Three servo motors that drive a robot's wrist stand on this part, which also closes the greased gear room behind its elbow. From the forearm axis (y sideways, z up), the motors' centres lie at (115.9, 31.1), (65.4, −100.6) and (−65.4, −100.6) mm; each is 130 mm square, weighs 11.5 kg, peaks at 20 N·m, has a Ø110 spigot 5 mm long and four holes for M8 on Ø145, and goes in with a pinion of up to Ø76, while the housing offers a flat ring from Ø244 to Ø283 and lands of Ø82 to Ø93 round each pinion. On the axis, a shaft ends in a 6201 bearing (32 outside, 10 wide), which stands 9 mm behind the housing's face and must float lengthways, with a screw head reaching 15.2 mm behind that face. The gear room takes its grease through an M6 nipple and lets it out at an M6 plug, both in this part; 20 a year.

Gear centres depend on where the motors sit, so all three motor seats belong in one plate, bored in one set-up. I mill it from 20 mm 6061-T6: light, and thick enough for 18 mm of M8 thread in the motor holes.

The outline is a Ø300 disc joined to the motors' squares. Each motor has a Ø110 seat with a step for an O-ring, then a Ø78 window that lets the largest pinion through. The two lower motors stand only 0.7 mm apart, so two of the six M8 deck screws lie partly under motors, and all six are sunk 9 mm deep.

Two Ø10 dowels place the deck. One sits in a hole, the other in a slot 2 mm longer than wide, which takes up the scatter in their distance. The Ø32 bearing seat is 11 mm deep and leaves room to float. Behind it, a Ø18 pocket clears the screw head and leaves a 3 mm skin, so the gear room stays closed there. Four of the motors' M8 threads also run through into the gear room, so the motor screws go in with sealing threadlocker, and the deck lies on flange sealant.

The model, in FreeCAD:

```python
"""Motor deck. The forearm axis runs along x at y = 0, z = 270; the housing's face is at x = -60, and the motors stand on the deck's face at x = -80."""

import FreeCAD as App
import Part
from FreeCAD import Vector
from math import atan2, cos, degrees, radians, sin, sqrt


def polar(r, angle):
    return r * cos(radians(angle)), r * sin(radians(angle))


def ring_of(circle, count, first=0, about=(0, 0)):
    return [(about[0] + u, about[1] + v) for u, v in (polar(circle / 2, first + 360 * k / count) for k in range(count))]


def hole_and_slot(kind, d, dowels, mouth, floor):
    """The first dowel places the piece. The second clocks it, in a slot that points at the first and takes up the scatter of their distance."""
    (a, b), (u, v) = dowels
    return [(kind, d, dowels[:1], mouth, floor), ("slot", d, ring_of(SLOT_PLAY, 2, degrees(atan2(v - b, u - a)), (u, v)), mouth, floor)]


FOREARM_UP = 270
CLEAR = {3: 3.4, 4: 4.5, 5: 5.5, 6: 6.6, 8: 9, 10: 11, 12: 13.5, 16: 17.5, 20: 22}
EDGE = 0.5
LEAD_IN = 0.8
SLOT_PLAY = 2  # a dowel's slot is so much longer than wide
CORD_STEP = (5.6, 1.5)
B6201 = (12, 32, 10)
SERVO_SQUARE, SERVO_SPIGOT, SERVO_CIRCLE = 130, 110, 145
SERVO_PILOT = 5
AXIS_AT = [(0, FOREARM_UP)]
NOSE_D = 300
NOSE = (-60, 140)
PINION_ROOM = 82
MODULE = 2
REAR_TEETH = (96, 24), (90, 30), (84, 36)  # wheel and pinion of roll, bend and twist; each pinion slides in clear of the wheels behind its own
MOTOR_ANGLES = (15, -57, -123)
MOTORS_AT = [(u, FOREARM_UP + v) for u, v in (polar(MODULE * sum(REAR_TEETH[0]) / 2, a) for a in MOTOR_ANGLES)]
DECK, DECK_SCREWS = (-80, NOSE[0]), [(u, FOREARM_UP + v) for u, v in (polar(136, a) for a in (52, 97, 142, 187, 270, 345))]
DECK_PORTS, DECK_DOWELS = [(-70, FOREARM_UP + 70), (-95, FOREARM_UP - 15)], [(u, FOREARM_UP + v) for u, v in (polar(134, a) for a in (165, 330))]


def outline(arcs, level):
    """A face across x, bounded by arcs of (u, v, radius, start, end) and the straight lines between them."""
    points = []
    for u, v, r, start, end in arcs:
        spots = [polar(r, a) for a in (start, (start + end) / 2, end)]
        points.append([Vector(level, u + du, v + dv) for du, dv in spots])
    edges = []
    for k, arc in enumerate(points):
        last = points[k - 1][2]
        if last.distanceToPoint(arc[0]) > 1e-6:
            edges.append(Part.LineSegment(last, arc[0]).toShape())
        edges.append(Part.Arc(*arc).toShape())
    return Part.Face(Part.Wire(edges))


def prism(arcs, a, b):
    """An outline, extruded from one level to another."""
    return outline(arcs, min(a, b)).extrude(Vector(abs(b - a), 0, 0))


def machined(part, cuts):
    """Seats, counterbores and slots get a lead-in."""
    for kind, d, spots, mouth, floor in cuts:
        down = Vector(1 if floor > mouth else -1, 0, 0)
        if kind == "slot":
            (a, b), (u, v) = spots
            angle = degrees(atan2(b - v, a - u))
            part = part.cut(prism([(a, b, d / 2, angle - 90, angle + 90), (u, v, d / 2, angle + 90, angle + 270)], mouth, floor))
            middle = Vector(mouth, (a + u) / 2, (b + v) / 2)
            rim = [e for e in part.Edges if e.BoundBox.XLength < 0.01 and abs(e.CenterOfMass.x - mouth) < 0.01 and e.CenterOfMass.distanceToPoint(middle) < d]
            part = part.makeChamfer(LEAD_IN, rim)
            continue
        part = part.cut([Part.makeCylinder(d / 2, abs(floor - mouth), Vector(mouth, u, v), down) for u, v in spots])
        if kind in ("seat", "counterbore"):
            part = part.cut([Part.makeCone(d / 2 + LEAD_IN, d / 2 - LEAD_IN, 2 * LEAD_IN, Vector(mouth, u, v), down) for u, v in spots])
    return part


def break_edges(part, size=EDGE):
    return part.makeChamfer(size, [e for e in part.Edges if e.BoundBox.XLength < 0.01])


DECK_CUTS = [
    ("recess", SERVO_SPIGOT + CORD_STEP[0], MOTORS_AT, DECK[0], DECK[0] + CORD_STEP[1]),
    ("seat", SERVO_SPIGOT, MOTORS_AT, DECK[0] + CORD_STEP[1], DECK[0] + SERVO_PILOT + 1),
    ("recess", PINION_ROOM - 4, MOTORS_AT, DECK[0] + SERVO_PILOT + 1, DECK[1]),
    ("counterbore", 14.5, DECK_SCREWS, DECK[0], DECK[0] + 9),
    ("drill", CLEAR[8], DECK_SCREWS, *DECK),
    ("tap through", 8, [p for motor in MOTORS_AT for p in ring_of(SERVO_CIRCLE, 4, 45, motor)], *DECK),
    ("tap through", 6, DECK_PORTS, *DECK),
    *hole_and_slot("seat", 10, DECK_DOWELS, DECK[1], DECK[1] - 10),
    ("seat", B6201[1], AXIS_AT, DECK[1], DECK[1] - 1 - B6201[2]),  # the bearing has 2 to float in
    ("recess", 18, AXIS_AT, DECK[1] - 1 - B6201[2], DECK[0] + 3),
]


def deck_outline():
    """The round nose with the motors' rounded squares, and fillets of 12 where they meet it."""
    half, (u, v) = SERVO_SQUARE / 2, MOTORS_AT[1]
    right, top = MOTORS_AT[0]
    reach = NOSE_D / 2 + 12
    # the fillets' centres, from the forearm axis
    side_u = u + half + 12
    side_v = -sqrt(reach**2 - side_u**2)
    under_v = top - half - 12 - FOREARM_UP
    under_u = sqrt(reach**2 - under_v**2)
    over_v = top + half + 12 - FOREARM_UP
    over_u = sqrt(reach**2 - over_v**2)
    side = degrees(atan2(side_v, side_u))
    under = degrees(atan2(under_v, under_u))
    over = degrees(atan2(over_v, over_u))
    return [
        (-u - half + 10, v - half + 10, 10, 180, 270),
        (u + half - 10, v - half + 10, 10, 270, 360),
        (side_u, FOREARM_UP + side_v, 12, 180, 180 + side),
        (0, FOREARM_UP, NOSE_D / 2, side, under),
        (under_u, FOREARM_UP + under_v, 12, 180 + under, 90),
        (right + half - 10, top - half + 10, 10, 270, 360),
        (right + half - 10, top + half - 10, 10, 0, 90),
        (over_u, FOREARM_UP + over_v, 12, 270, 180 + over),
        (0, FOREARM_UP, NOSE_D / 2, over, 180 - side),
        (-side_u, FOREARM_UP + side_v, 12, -side, 0),
    ]


part = prism(deck_outline(), *DECK)
part = break_edges(part)
part = machined(part, DECK_CUTS)

result = part.removeSplitter()
Part.show(result)
```
